In a battery case, four blocks lie in a row with their terminals facing a wiring aisle 15 mm wide. Something must keep the aisle open, so that no terminal becomes a stop when the case lies on its side and the row presses with 72 N. Each block face is 70 mm high and 90 mm long; terminals and links lie within 27 mm of its centreline and stand up to 8 mm off the face. Measured from the case's front, the row runs from y = 16 to y = 376, and behind y = 327 a steel lip of the case stands 0.4 mm off the last block's face. Wires enter the row ahead of y = 48, and a link to the next row crosses behind y = 320. Steel cradles back the aisle's far side. A fuse holder, 16 mm across, is tied upright against that side at y = 64, 18 mm above the centreline, with a 3.6 mm cable tie. The part touches live wiring's insulation, so it must insulate and resist flame. With two rows a case, 40,000 are needed yearly.

A channel suits this: its legs stand on the block faces above and below the terminals, and its back faces the cradles. It is PC-ABS V0, which insulates and resists flame. The section is the same all along, so it can be extruded and sawn to length.

It is 60 mm wide and 15 mm deep with 2.5 mm walls. The space inside is 55 x 12.5 mm, which clears the terminals' 54 x 8 mm. The legs land within the 70 mm block faces, and nearly all of the row's 72 N goes through them.

The length is 268 mm, from y = 50 to y = 318, so it leaves both wire crossings free while still bearing on all four blocks. The last block's middle lies 13 mm behind the rail's end, so the case's lip must keep it from tipping: it takes 18 N x 13 / 56 = 4 N. Two 7 mm holes, 14 mm apart and 18 mm off the centreline, pass the tie round the fuse holder. Both rails are drilled alike, so there is only one part to stock.

The model, in CadQuery:

```python
"""Terminal rail. x runs rearward from its front end, which sits at y = 50 in the case; -y is up, and z points from its back to the blocks."""

import cadquery as cq

RAIL, RAIL_YS = (60, 15, 2.5), (50, 318)  # a channel over each row's terminals
TIE_Y, TIE_UP, TIE_HOLE = 64, 18, 7

TIE_HOLES = [(TIE_Y - RAIL_YS[0] + way * TIE_HOLE, -TIE_UP) for way in (-1, 1)]

wide, deep, wall = RAIL
length = RAIL_YS[1] - RAIL_YS[0]

channel = (
    cq.Workplane("YZ")
    .moveTo(-wide / 2, 0)
    .lineTo(wide / 2, 0)
    .lineTo(wide / 2, deep)
    .lineTo(wide / 2 - wall, deep)
    .lineTo(wide / 2 - wall, wall)
    .lineTo(wall - wide / 2, wall)
    .lineTo(wall - wide / 2, deep)
    .lineTo(-wide / 2, deep)
    .close()
    .extrude(length)
)
holes = cq.Workplane("XY").pushPoints(TIE_HOLES).circle(TIE_HOLE / 2).extrude(deep)

result = channel.cut(holes)
```
